Pairs of TO-247 transistors are pressed onto a heat sink by a leaf spring and one screw. The spring must be trapped under the circuit board before the transistors are soldered, and stay in place until the screw is driven from above.

Datum: the screw's axis, on the transistors' top faces.
- Transistor holes: 3.6 diameter at x ±12.5, y 6. The bodies cover x ±20.4, y −8.8 to 12.2.
- Board underside: 4.0 above the datum, at up to 500 V. The spring is earthed and must not touch it.
- Spring: 25 long, 14 wide in the middle and 6 at the tips; 2.5 high before tightening. It presses on the transistors at y 0.
- Screw head: 6 diameter, passes from above.
- Goes through machine soldering with the board.
- 420,000 a year.

This is a small cage, open below, moulded in PPS-GF40. The material insulates and keeps its shape beside the solder wave, and at 420,000 a year a mould is the obvious tool.

Height is the tight dimension. Of the 4.0 available the holder takes 3.8. A 1.2 roof keeps the earthed spring off the board, which leaves 2.6 inside for a spring that stands 2.5 high when relaxed.

The walls follow the spring's tapered plan with 0.4 of play, so it can't turn or wander from the screw. Two pegs, 3.4 in diameter and 2 long, drop into the transistors' own holes and locate the cage without extra parts. They stand on thin ears, because the holes lie 6 mm off the spring's line. A 7 mm hole in the roof passes the 6 mm screw head. The walls have 1° of draft toward the open side.

The model, in build123d:

```python
"""Clip holder. Stands on a pair of transistors, whose tops are z = 0, with a peg in each. It keeps the clip under the board's access hole, and insulates it from the board."""

import math
from build123d import *

MOULD_DRAFT = 1


def grid(xs, ys):
    return [(x, y) for y in ys for x in xs]


def row(middle, pitch, count):
    return [middle + pitch * (k - (count - 1) / 2) for k in range(count)]


CROP_EDGE = 0.3
PAIR = grid(row(0, 25, 2), [6])  # two TO-247s about the screw of their clip, which presses over their chips
ACCESS_HOLE = 7
CLIP_W = 14
CLIP_TIP_W = 6
CLIP_KNEE = 4.5
CLIP_REACH = PAIR[1][0]
HOLDER_H, HOLDER_WALL, HOLDER_PLAY, HOLDER_PEG = 3.8, 1.2, 0.4, (3.4, 2)
DOWN = (Align.CENTER, Align.CENTER, Align.MAX)


def drill(points, d, top, depth):
    with Locations(*[(x, y, top) for x, y in points]):
        Cylinder(d / 2, depth, align=DOWN, mode=Mode.SUBTRACT)


def clip_plan(reach=CLIP_REACH, more=0):
    """The legs taper, so that they are evenly stressed."""
    corners = [(CLIP_KNEE + 1, CLIP_W / 2), (reach, CLIP_TIP_W / 2), (reach, -CLIP_TIP_W / 2), (CLIP_KNEE + 1, -CLIP_W / 2)][::-1]
    with BuildSketch() as plan:
        Polygon(*corners, *[(-x, -y) for x, y in corners], align=None)
        fillet(plan.vertices(), 1)
        if more:
            offset(amount=more)
    return plan.sketch


with BuildPart() as holder:
    extrude(clip_plan(more=HOLDER_PLAY + HOLDER_WALL), amount=HOLDER_H, taper=MOULD_DRAFT)
    with BuildSketch():
        with Locations(*[(x - math.copysign(0.5, x), y - 1) for x, y in PAIR]):
            RectangleRounded(HOLDER_PEG[0] + 3, HOLDER_PEG[0] + 4, 1.5)
    extrude(amount=HOLDER_WALL)
    extrude(clip_plan(more=HOLDER_PLAY), amount=HOLDER_H - HOLDER_WALL, taper=MOULD_DRAFT, mode=Mode.SUBTRACT)
    fillet(holder.edges().filter_by_position(Axis.Z, HOLDER_H - HOLDER_WALL - 0.01, HOLDER_H + 0.01), HOLDER_PLAY)
    with Locations(*PAIR):
        Cylinder(HOLDER_PEG[0] / 2, HOLDER_PEG[1], align=DOWN)
    chamfer(holder.edges().group_by(Axis.Z)[0], CROP_EDGE)
    drill([(0, 0)], ACCESS_HOLE, HOLDER_H, HOLDER_H)

result = holder.part
```
